Between a hard, curved socket panel and a child's upper arm lies a soft lining, which this task covers. All heights are from the panel's lower end.

- The panel's inner face is a trough of radius 17.6 mm, 53.5 mm long and 23.8 mm wide; across its outer face the panel measures 27 mm.
- Its upper and lower ends must not touch the skin when a lace pulls the panel in with 20 N.
- A muscle sensor of 27 × 13 mm stands upright through the lining, its middle 30 mm up, and must reach the skin.
- The sensor's soft frame lies on the lining. A push-in peg for a 2.4 mm hole pins its tip 52.5 mm up, 17° round from the middle.
- The rivet that holds the panel's strap passes through 5.5 mm up, in a 3.5 mm hole.
- Worn all day, with sweat. 20 a year.

Foam sheet of 3 mm cushions the limb and bends to the trough without a mould. The lining is cut flat, about 26 mm wide, and rolled to a mean radius of 16 mm. Between its long edges it then measures 25.5 mm, and stands out about 1.3 mm past each long edge of the panel's inner face.

At 61.5 mm it is longer than the panel: it stands out 5 mm at the lower end and 3 mm at the upper one, so that the skin meets foam there and not an edge. Corners of 12.5 mm make both ends nearly round.

The sensor's window is 27.4 mm long, which leaves 0.2 mm at each end. It is 15.5 mm wide at the panel and narrows to 12.8 mm at the skin, where the foam closes softly on the sensor. A 3.5 mm hole takes the strap's rivet, whose head then also holds the foam, and a 2.4 mm hole takes the frame's peg. Both heads lie bare against the skin, where nickel-plated brass, common for such small fittings, can give a child a rash when worn all day with sweat. The panel's designer is therefore asked for a strap rivet of stainless steel 304, which gives off hardly any nickel, and the frame's designer for a peg of nylon. Both keep their sizes, so the holes of 3.5 and 2.4 mm suit them.

CAD program (CadQuery, mm):

```python
"""Front lining. z = 0 lies 1.5 below the panel's lower end; x points toward the limb. The paddle is the panel, the pad the sensor's soft frame."""

import cadquery as cq

GLUE = 0.1
RIVET_HOLE = 3.5
PADDLE_R, PADDLE_T, PADDLE_LINING_T = 20, 2.4, 3
PADDLE_LINING_W = 25.5
PAD_DEPTH = PADDLE_T + PADDLE_LINING_T + 2 * GLUE
PADDLE = dict(lining=(-3.5, 58), corner=12.5, rivet=7, electrode=31.5)
ELECTRODE = (27, 13, 9)
ELECTRODE_CORNER = 4
PAD_T = 1
PAD_RIVET_AT = (-17, 22.5)
PAD_RIVET = (3.4, 2.4, 3.8)


def trough(ends, width, depth, thickness, corner):
    """A layer of a paddle: a rounded panel curved about the paddle's length."""
    radius = PADDLE_R - depth
    length = ends[1] - ends[0]
    core = (
        cq.Workplane("XY", origin=(PADDLE_R, 0, ends[0] - 1))
        .circle(radius)
        .extrude(length + 2)
    )
    block = (
        cq.Workplane("YZ", origin=(-10, 0, (ends[0] + ends[1]) / 2))
        .rect(width, length)
        .extrude(PADDLE_R + 10)
        .edges("|X")
        .fillet(corner)
        .cut(core)
    )
    # the hollow face, thickened toward the limb
    return cq.Workplane(obj=block.faces(">X").val().thicken(thickness))


lining = trough(PADDLE["lining"], PADDLE_LINING_W, PADDLE_T + GLUE, PADDLE_LINING_T, PADDLE["corner"])

electrode_window = trough(
    (PADDLE["electrode"] - ELECTRODE[0] / 2 - 0.2, PADDLE["electrode"] + ELECTRODE[0] / 2 + 0.2),
    ELECTRODE[1] + 3,
    PADDLE_T - 0.5,
    PADDLE_LINING_T + 1.2,
    ELECTRODE_CORNER,
)

rivet_hole = (
    cq.Workplane("YZ", origin=(0, 0, PADDLE["rivet"]))
    .circle(RIVET_HOLE / 2)
    .extrude(7, both=True)
)

# from the pad's face, away from the limb
pad_rivet_hole = (
    cq.Workplane("YZ", origin=(PAD_DEPTH + PAD_T - PADDLE_R, 0, PADDLE["electrode"] + PAD_RIVET_AT[1]))
    .circle(PAD_RIVET[1] / 2)
    .extrude(-6)
    .rotate((0, 0, 0), (0, 0, 1), PAD_RIVET_AT[0])
    .translate((PADDLE_R, 0, 0))
)

result = lining.cut(electrode_window).cut(rivet_hole).cut(pad_rivet_hole)
```
